Lifts one corner of a scanning stage's platform by 100 µm, using a piezo stack that grows 20 µm.

- Stack: 5 x 5 x 20 mm, ball ends of 3 mm radius and 0.8 mm high. It lies level, across the stage's diagonal, and needs about 250 N of compression at 0 V.
- Datum: the stage's centre line for distances out along the diagonal, its base for heights.
- Below: a carrier with a slot 4.45 mm wide, its floor at height 8.9 mm. An M2 screw comes up through it at 36.9 mm. The carrier ends at 39.7 mm; past that a separately moving ring has its top at 9.5 mm.
- Above: a platform slot 4.5 mm wide, its roof at 20.6 mm, with a blind M2 thread at 32.5 mm, reached only from below.
- Room: 34.5 to 41 mm out, 28.6 mm across, and beside the slots only from height 9.5 to 20 mm; within 5 mm of the diagonal it starts at 29.5 mm.
- Load: up to a third of 0.9 kg, the platform included. Stops limit overload to 0.25 mm of movement.
- Quantity: 900 a year, equal in height.

The slots leave 11.7 mm of height for a 20 mm stack, so the stack lies flat in a bow-tie bridge whose pads spread up and down. The doubled arms, 0.27 mm thick with a 1 mm rise over 8.7 mm, give an ideal gain near 9 as cut, where 5 is needed, and guide the platform as well.

I use hardened 17-4PH: a milled and drilled blank, wire-cut, with the pads ground under load so that all reach one height without shims.

The two pads differ because their neighbours do. The lower one bears over only 4.3 mm and ends at 39.1 mm, on the carrier. Its outer part is stepped up 1.2 mm and so passes 0.6 mm over the ring. It is tapped M2. The upper pad grows inward into an ear 10.2 mm long, with a clearance hole at 32.5 mm. There a screw and its key can come straight up beside the foot. Both pads are 4.4 mm wide and drop into the slots.

CAD program (FreeCAD, mm):

```python
"""Corner bridge. The origin is its middle, 37.8 mm out along the diagonal at height 14.75 mm; y is up, z outward."""

import math

import FreeCAD as App
import Part
from FreeCAD import Vector

PITCH = {2: 0.4, 2.5: 0.45, 3: 0.5}
CLEAR = {2: 2.4, 2.5: 2.9, 3: 3.4}
DRILL_POINT = 140
FLOOR = 9.5
TOP = 26
PLATFORM_T = 6
SEAT_DEPTH = 0.4  # one ball end lies in a cone in the end block, the other in the screw's cup
BRIDGE_L, BRIDGE_W, WINDOW_L, WINDOW_W = 28, 6, 21.8, 5.6
ARM, ARM_GAP = 0.27, 0.6  # doubled arms guide the pads and keep side loads off the stack
ARM_RISE, ARM_R, PAD_L = 1, 0.4, 4.4
Z_SEAT = 0.6
FOOT_W = 4.3
FOOT_STEP = 1.2
FOOT_HOLE = -0.9
EAR_W = 10.2  # the upper pad reaches out to one side
EAR_HOLE = -5.3
PLATFORM_Z = TOP - PLATFORM_T
Z_SPAN = PLATFORM_Z - FLOOR + 2 * Z_SEAT
ARM_BACK = WINDOW_W / 2 + 2 * ARM + ARM_GAP
ARM_SLOPE = 2 * ARM_RISE / (WINDOW_L - PAD_L)


def four(x, y):
    return [(x, y), (-x, y), (-x, -y), (x, -y)]


def quartered(quarter):
    half = quarter + [(-x, y, r) for x, y, r in reversed(quarter)]
    return half + [(-x, -y, r) for x, y, r in half]


def bridge_outline(span):
    return quartered([(BRIDGE_L / 2, ARM_BACK + ARM_RISE, 0), (WINDOW_L / 2, ARM_BACK + ARM_RISE, 0),
                      (PAD_L / 2, ARM_BACK, ARM_R), (PAD_L / 2, span / 2, 0)])


WINDOW_OUTLINE = quartered([(WINDOW_L / 2, WINDOW_W / 2 + ARM_RISE, ARM_R), (PAD_L / 2, WINDOW_W / 2, 0)])
ARM_SLOTS = [[(i * x, j * (ARM_BACK - ARM - ARM_GAP / 2 + ARM_SLOPE * (x - PAD_L / 2)))
              for x in ((PAD_L + ARM_GAP) / 2, (WINDOW_L - ARM_GAP) / 2)] for i, j in four(1, 1)]


def profile(outline):
    points = [Vector(x, y, 0) for x, y, _ in outline]
    corners = []  # where each corner starts, its middle and where it ends
    for i, (_, _, r) in enumerate(outline):
        p = points[i]
        if r:
            u = (points[i - 1] - p).normalize()
            v = (points[(i + 1) % len(points)] - p).normalize()
            half = u.getAngle(v) / 2
            reach = r / math.tan(half)
            middle = p + (u + v).normalize() * (r / math.sin(half) - r)
            corners.append((p + u * reach, middle, p + v * reach))
        else:
            corners.append((p, None, p))
    edges = []
    for i, (start, middle, end) in enumerate(corners):
        if middle is not None:
            edges.append(Part.Arc(start, middle, end).toShape())
        edges.append(Part.LineSegment(end, corners[(i + 1) % len(corners)][0]).toShape())
    return Part.Face(Part.Wire(edges))


def slot(line, width):
    a, b = [Vector(x, y, 0) for x, y in line]
    along = (b - a).normalize() * (width / 2)
    side = Vector(-along.y, along.x, 0)
    return Part.Face(Part.Wire([
        Part.LineSegment(a + side, b + side).toShape(),
        Part.Arc(b + side, b + along, b - side).toShape(),
        Part.LineSegment(b - side, a - side).toShape(),
        Part.Arc(a - side, a - along, a + side).toShape(),
    ]))


def drill_tip(d):
    return d / 2 / math.tan(math.radians(DRILL_POINT / 2))


def drilled(d, depth):
    """The room that a drill leaves under z = 0."""
    down = Vector(0, 0, -1)
    hole = Part.makeCylinder(d / 2, depth, Vector(0, 0, 0), down)
    return hole.fuse(Part.makeCone(d / 2, 0, drill_tip(d), Vector(0, 0, -depth), down))


def bridge_body(span):
    """The stack lies along x and the pads move along y; the preload screw is at -x, the cone seat at +x."""
    core = 3 - PITCH[3]
    up = Vector(0, 0, BRIDGE_W)
    openings = [profile(WINDOW_OUTLINE)] + [slot(line, ARM_GAP) for line in ARM_SLOTS]
    body = profile(bridge_outline(span)).extrude(up)
    body = body.cut([face.extrude(up) for face in openings])
    body = body.translated(Vector(0, 0, -BRIDGE_W / 2))
    body = body.cut(Part.makeCylinder(3 / 2, BRIDGE_L / 2, Vector(0, 0, 0), Vector(-1, 0, 0)))
    seat = drilled(core, WINDOW_L / 2 + SEAT_DEPTH - drill_tip(core))
    return body.cut(seat.rotated(Vector(0, 0, 0), Vector(0, 1, 0), -90))


d = CLEAR[2]

body = bridge_body(Z_SPAN)
body = body.fuse(Part.makeBox(PAD_L, (Z_SPAN - WINDOW_W) / 2, EAR_W - BRIDGE_W,
                              Vector(-PAD_L / 2, WINDOW_W / 2, BRIDGE_W / 2 - EAR_W)))
body = body.removeSplitter()
body = body.cut(Part.makeBox(PAD_L, 2 * FOOT_STEP, BRIDGE_W - FOOT_W,
                             Vector(-PAD_L / 2, -Z_SPAN / 2 - FOOT_STEP, FOOT_W - BRIDGE_W / 2)))
for z, size, way in ((EAR_HOLE, d, 1), (FOOT_HOLE, 2, -1)):
    body = body.cut(Part.makeCylinder(size / 2, Z_SPAN / 2, Vector(0, 0, z), Vector(0, way, 0)))

result = body.removeSplitter()
Part.show(result)
```
